- Fixed contact that charges a capacitor for a moment before the main contacts close. It joins a wire to a switching tip.
- Datum: the pole's centre, y outward; the contact lies flat on a plastic deck.
- A silver-nickel tip, 4 mm across and 0.8 thick, sits on it at y 8. A sprung bridge lands there with up to 1.6 N.
- Two guides beside the tip stand 7.4 apart. A moving post needs the space up to y 3.7; the end wall is at y 28.
- A 2.2 mm screw at y 14 holds it down.
- An M3 screw at y 20 clamps a wire fork on top. Below it the deck has a blind hole, 4.9 across and 4 deep.
- Pulses of up to 440 A, over within about a millisecond; no steady current.
- 24,000 a year.

At 24,000 a year a flat strip from a blanking die is the cheapest contact, and brass is stiff enough to hold a thread. It is silvered after the tip is welded on, so that the wire's joint stays clean.

The strip is 7 wide, which passes between the guides, and runs from y 5.5 to 23.5. It is 1.5 thick. The weakest section in the current's path is beside the fixing hole: (7 - 2.4) x 1.5 = 6.9 mm2. A pulse of 440 A there is 64 A/mm2, which within a millisecond warms the brass by less than 1 K.

Sheet of 1.5 mm would give an M3 screw only three turns. The die therefore draws a collar, 3.7 across and 1.3 deep, into the blind hole below. That makes 2.8 mm of thread, more than five turns, without a loose nut.

The brass that the bore frees sets the collar's width. Round the 2.8 mm bore of a formed M3 thread, a collar 4.5 across needs 12.7 mm3 of brass, and that bore frees at most 9.2 mm3. At 3.7 across and the same depth it takes 6.0 mm3, and a bore drawn from a 1.5 mm pilot hole gives 6.6 mm3.

CAD program (build123d, mm):

```python
"""Leading contact."""

from build123d import *

SMALL_PASS = 2.4
STRIP_T = 1.5
THREAD_COLLAR = 1.3
THREAD_COLLAR_D = 3.7  # as wide as the brass from a 1.5 pilot hole allows
LEAD_W = 7
LEAD_FROM = 5.5
LEAD_TO = 23.5
LEAD_FIXING_Y = 14
LEAD_SCREW_Y = 20
SMALL_TERMINAL = (3, 6, 6.4, 6.4)
CUT = Mode.SUBTRACT


def pads(z, wide, long, *centres, r=0):
    """Rectangles on the level z."""
    with BuildSketch(Plane.XY.offset(z)) as sketch:
        with Locations(*(centres or [(0, 0)])):
            RectangleRounded(wide, long, r) if r else Rectangle(wide, long)
    return sketch.sketch


def discs(z, d, *centres):
    """Circles on the level z."""
    with BuildSketch(Plane.XY.offset(z)) as sketch:
        with Locations(*(centres or [(0, 0)])):
            Circle(d / 2)
    return sketch.sketch


def terminal_strip(wide, t, start, end, screw_y):
    """A drawn collar lengthens its thread."""
    with BuildPart() as strip:
        extrude(pads(0, wide, end - start, (0, (start + end) / 2), r=t / 2), amount=t)
        extrude(discs(0, THREAD_COLLAR_D, (0, screw_y)), amount=-THREAD_COLLAR)
        extrude(discs(t, SMALL_TERMINAL[0], (0, screw_y)), amount=-t - THREAD_COLLAR, mode=CUT)  # M3
    return strip.part


with BuildPart() as contact:
    add(terminal_strip(LEAD_W, STRIP_T, LEAD_FROM, LEAD_TO, LEAD_SCREW_Y))
    extrude(discs(0, SMALL_PASS, (0, LEAD_FIXING_Y)), amount=STRIP_T, mode=CUT)

result = contact.part
```
